- The large wheel of the first reduction in a track gearbox, greased and sealed.
- Meshes with a motor pinion: 13 teeth, module 1, 20°, profile shift +0.3, at 47 mm centres. Required ratio: 81:13.
- Datum: a 15 mm shoulder on its shaft. The seat runs 16 mm from there at 13.03 mm diameter, with a parallel key 5 × 5 × 14 that stands 2 mm proud.
- The pinion's teeth lie 3 to 17 mm from the shoulder; the case floor is at 18 mm.
- A parallel 20 mm shaft passes at 55 mm centres. The case wall is about 44 mm from the gear's axis.
- Pinion torque: 1.8 N m continuous, 2.6 N m peak, 4 N m when the parking brake holds. Gear speed: 640 rpm, both directions.
- 1,000 a year.

Tooth contact decides the material. At 2.6 N m the pinion presses with 2.6 / 0.0065 = 400 N. On a 12 mm face that gives roughly 820 N/mm² of contact pressure, too much for a soft or merely tempered steel over a long life. Case-hardened 16MnCr5 carries it with margin.

With 81 teeth, the profile is shifted by −0.3 to match the pinion and keep the 47 mm centres. The tip diameter is 82.4 mm, which clears the neighbouring shaft by 3.8 mm.

The key is longer than the teeth are wide, so a 24 mm hub runs on 4 mm to the shoulder and makes the bore 16 mm long. At peak, 16.2 N m puts 2,490 N on the key, or 138 N/mm² over its 9 × 2 mm flank, and 213 N/mm² when the brake holds with 4 N m.

The blank is turned, broached and hobbed soft, then case hardened. The bore is ground afterwards to 13 mm, for a 0.03 mm press fit.

The model, in FreeCAD:

```python
"""First gear."""

import math

import FreeCAD as App
import Part
from FreeCAD import Vector

EDGE = 0.5
FIRST_TEETH = 81
FIRST_MODULE = 1
SHIFT, BACKLASH = 0.3, 0.06  # the pinions' profiles are shifted out against undercut, and the gears' in by as much
FIRST_GEAR, FIRST_HUB, FIRST_BORE = (-16, -4), (24, 0), 13  # teeth from, to; hub diameter, end
FIRST_KEY = (5, 5, 14, 3, 2.3)


def polar(r, angle):
    return Vector(r * math.cos(math.radians(angle)), r * math.sin(math.radians(angle)), 0)


def turned(*corners):
    """A solid of revolution about z through corners (radius, z)."""
    points = [Vector(r, 0, z) for r, z in corners]
    face = Part.Face(Part.makePolygon(points + points[:1]))
    return face.revolve(Vector(0, 0, 0), Vector(0, 0, 1), 360)


def tip_diameter(module, teeth, shift):
    return module * (teeth + 2 + 2 * shift)


def gear_outline(module, teeth, shift):
    """Involute teeth of 20 degrees, the first on +x."""
    pitch = module * teeth / 2
    base, root, tip = pitch * math.cos(math.radians(20)), pitch - (1.25 - shift) * module, tip_diameter(module, teeth, shift) / 2

    def involute(r):
        a = math.acos(min(base / r, 1))
        return math.degrees(math.tan(a) - a)

    def half(r):
        return 90 / teeth + math.degrees((shift * module * math.tan(math.radians(20)) - BACKLASH / 2) / pitch) + involute(pitch) - involute(r)

    start = max(base, root)
    flank = [start, (start + tip) / 2, tip]
    edges = []
    for k in range(teeth):
        turn = 360 * k / teeth
        rising = [polar(r, turn - half(r)) for r in flank]
        falling = [polar(r, turn + half(r)) for r in reversed(flank)]
        root_start = polar(root, turn + half(root))
        root_end = polar(root, turn + 360 / teeth - half(root))
        edges.append(Part.Arc(*rising).toShape())
        edges.append(Part.makeLine(rising[-1], falling[0]))
        edges.append(Part.Arc(*falling).toShape())
        if base > root:
            edges.append(Part.makeLine(falling[-1], root_start))
        edges.append(Part.makeLine(root_start, root_end))
        if base > root:
            edges.append(Part.makeLine(root_end, polar(base, turn + 360 / teeth - half(base))))
    return Part.Face(Part.Wire(edges))


def keyway(key, d):
    """The room of a key in the +x side of a hub's bore."""
    return Part.makeBox(d / 2 + key[4], key[0], 500, Vector(0, -key[0] / 2, -250))


def bore_corners(d, z0, z1):
    return [(d / 2 + EDGE, z0), (d / 2, z0 + EDGE), (d / 2, z1 - EDGE), (d / 2 + EDGE, z1)]


module = FIRST_MODULE
teeth = FIRST_TEETH
span = FIRST_GEAR
hub = FIRST_HUB
bore = FIRST_BORE
key = FIRST_KEY

low, high = min(span[0], hub[1]), max(span[1], hub[1])
outline = gear_outline(module, teeth, -SHIFT)
outline.translate(Vector(0, 0, span[0]))
gear = outline.extrude(Vector(0, 0, span[1] - span[0]))
gear = gear.fuse(Part.makeCylinder(hub[0] / 2, high - low, Vector(0, 0, low))).removeSplitter()
gear = gear.cut(turned((0, low), *bore_corners(bore, low, high), (0, high)))
gear = gear.cut(keyway(key, bore))

result = gear.removeSplitter()
Part.show(result)
```
